Design the floor, front and rear of the hull of a 200 kg soil-probing robot, ten a year, for mud and rain. From a datum on the ground in the middle of the machine (x left, y back, z up, mm), it joins side walls with inner faces at x ±282, stays 80 clear of the ground, carries two 17 kg batteries with M6 hold-downs at x ±214, y 11.5 and 278.5, and lets a rod with a 16 wide cone swing ±10° both ways about (0, 80, 600), inside a boot that bolts on at (±60, ±119) and (±119, ±60) from (0, 80) with M4. The cover rests on it at z 385 and takes M6 screws at x ±80 and ±240, y 435; the rear wall, at y 420, takes a 46 main switch at (x 0, z 297) with M4 on a 48 square, a 22 charging inlet at (−175, 205), M4 charger studs at (±116, 195) and an earth stud at (−215, 165).

Floor, ends and both rims come from one blank, about 1,300 by 564 mm, so the only seams are those to the side walls. It is 3 mm S235, laser-cut and folded six times at an inside radius of 3, then powder coated after welding. At ten a year that needs no tooling.

The floor lies at z 100, which leaves room for drain plugs above the 80 mm limit. The front drops upright to z 310 and then slopes back at 28°, so that it rides over ridges; a 35 mm bevel does the same at the rear. At floor level the rod swings 500 × tan 10° = 88 mm, plus 8 for the cone, so the opening is 220 square.

The front rim turns in and carries the cover. The rear one turns out, so that its screws are reached from below; their holes are 8 mm for M6, because two weldments meet there. Four 10 mm drain holes sit near the floor's corners.

CAD program (CadQuery, mm):

```python
"""Hull pan."""

import math
import cadquery as cq

SIDES = (1, -1)  # left, right
CLINCH = {4: 5.4, 5: 6.4, 6: 8.7}
LOOSE = 8
EDGE = 0.3  # the long cut edges are drawn as they are brushed, broken by EDGE
HULL_T, HULL_X, HULL_TOP = 3, 285, 385
HULL_FRONT, NOSE_Z, UNDERCUT = -355, 310, 28
HULL_FLOOR, HULL_REAR, HULL_HEEL = 100, 420, 35
HULL_IN = HULL_X - HULL_T
LIP_FRONT, LIP_REAR = -320, 447
WELL, DRAIN_D, DRAIN_X, DRAIN_YS = 220, 10, 240, (-215, 360)
BOOT_STUD = (60, 119)
SHELL_SCREW_XS = (-240, -80, 80, 240)
SHELL_SCREW_Y = 435
PANEL_THREAD = 22
ISOLATOR_Z = 297
ISOLATOR_D = 46
ISOLATOR_HOLES = 48
INLET = (-175, 205)
EARTH = (-215, 165)
BATTERY = (132, 239, 205)
BATTERY_Y = 145
BATTERY_X = HULL_IN - 2 - BATTERY[0] / 2
STRAP_STUD_Y = BATTERY[1] / 2 + 14
CHARGER, CHARGER_Z = (220, 90, 52), 195  # on the rear wall, clear of the floor
EAR = 12
PROBE_Y = 80


def grid(width, height):
    return [(i * width / 2, j * height / 2) for i in SIDES for j in SIDES]


def holes(plane, origin, places, d):
    """Cutters for holes through one thickness of the sheet, along the plane's normal."""
    return cq.Workplane(plane, origin=origin).pushPoints(places).circle(d / 2).extrude(HULL_T)


def strip(t, r, profile, across, edge):
    """A sheet of thickness t, bent to the inside radius r along an open profile of (y, z) points, and as wide as
    `across` each way. The metal lies to the right of the profile, and the cut edges of its flat walls are broken by `edge`."""
    points = [cq.Vector(0, y, z) for y, z in profile]
    ways = [(b - a).normalized() for a, b in zip(points, points[1:])]
    last = len(ways) - 1
    pieces, start = [], points[0]
    for i, way in enumerate(ways):
        end = points[i + 1]
        if i < last:
            angle = way.getAngle(ways[i + 1])
            radius = r if way.cross(ways[i + 1]).x > 0 else -r - t
            back = abs(radius) * math.tan(angle / 2)
            end = end - way * back

        cut_edges = cq.selectors.ParallelDirSelector(way)
        if i in (0, last):
            cut_edges = cut_edges + cq.selectors.StringSyntaxSelector("|X and >Y")
        wall = (
            cq.Workplane(cq.Plane(start, (1, 0, 0), way))
            .rect(2 * across, t, centered=(True, False))
            .extrude((end - start).Length)
            .edges(cut_edges)
            .chamfer(edge)
        )
        pieces.append(wall.val())

        if i < last:
            bend = (
                cq.Workplane(cq.Plane(end, (1, 0, 0), way))
                .rect(2 * across, t, centered=(True, False))
                .revolve(math.degrees(angle), (0, -radius, 0), (math.copysign(1, radius), -radius, 0))
            )
            pieces.append(bend.val())
            start = points[i + 1] + ways[i + 1] * back
    return cq.Workplane(obj=pieces[0].fuse(*pieces[1:]).clean())


def hull_profile(inset):
    """The hull's side view from the front lip to the rear one, `inset` inside its outer faces."""
    front, floor, rear = HULL_FRONT + inset, HULL_FLOOR + inset, HULL_REAR - inset
    lean = math.radians(UNDERCUT)
    nose = NOSE_Z + inset * math.tan(lean / 2)
    heel = HULL_HEEL - inset * (2 - math.sqrt(2))
    return [(front, HULL_TOP - inset), (front, nose), (front + (nose - floor) * math.tan(lean), floor), (rear - heel, floor), (rear, floor + heel), (rear, HULL_TOP)]


STRAP_STUDS = [(s * BATTERY_X, BATTERY_Y + k * STRAP_STUD_Y) for s in SIDES for k in SIDES]
DRAINS = [(s * DRAIN_X, y) for s in SIDES for y in DRAIN_YS]
BOOT_STUDS = [spot for a, b in (BOOT_STUD, BOOT_STUD[::-1]) for spot in grid(2 * a, 2 * b)]
CHARGER_STUDS = [(s * (CHARGER[0] + EAR) / 2, CHARGER_Z) for s in SIDES]

profile = [(LIP_FRONT, HULL_TOP - HULL_T), *hull_profile(HULL_T), (LIP_REAR, HULL_TOP)]
part = strip(HULL_T, HULL_T, profile, HULL_IN, EDGE)

well = (
    cq.Workplane("XY", origin=(0, PROBE_Y, HULL_FLOOR))
    .rect(WELL, WELL)
    .extrude(HULL_T)
    .edges("|Z")
    .fillet(HULL_T)
)
reach = WELL / 2 + 1
well_edges = cq.selectors.BoxSelector(
    (-reach, PROBE_Y - reach, HULL_FLOOR - 1), (reach, PROBE_Y + reach, HULL_FLOOR + HULL_T + 1)
) - cq.selectors.ParallelDirSelector(cq.Vector(0, 0, 1))
part = part.cut(well).edges(well_edges).chamfer(EDGE)

floor = (0, 0, HULL_FLOOR)
lip = (0, 0, HULL_TOP - HULL_T)
rear = (0, HULL_REAR, 0)
result = (
    part.cut(holes("XY", floor, STRAP_STUDS, 6))
    .cut(holes("XY", floor, [(x, PROBE_Y + y) for x, y in BOOT_STUDS], 4))
    .cut(holes("XY", floor, DRAINS, DRAIN_D))
    .cut(holes("XZ", rear, [*CHARGER_STUDS, EARTH], 4))
    .cut(holes("XY", lip, [(x, SHELL_SCREW_Y) for x in SHELL_SCREW_XS], LOOSE))
    .cut(holes("XZ", rear, [(0, ISOLATOR_Z)], ISOLATOR_D + 0.5))
    .cut(holes("XZ", rear, [(x, ISOLATOR_Z + z) for x, z in grid(ISOLATOR_HOLES, ISOLATOR_HOLES)], CLINCH[4]))
    .cut(holes("XZ", rear, [INLET], PANEL_THREAD + 0.5))
)
```
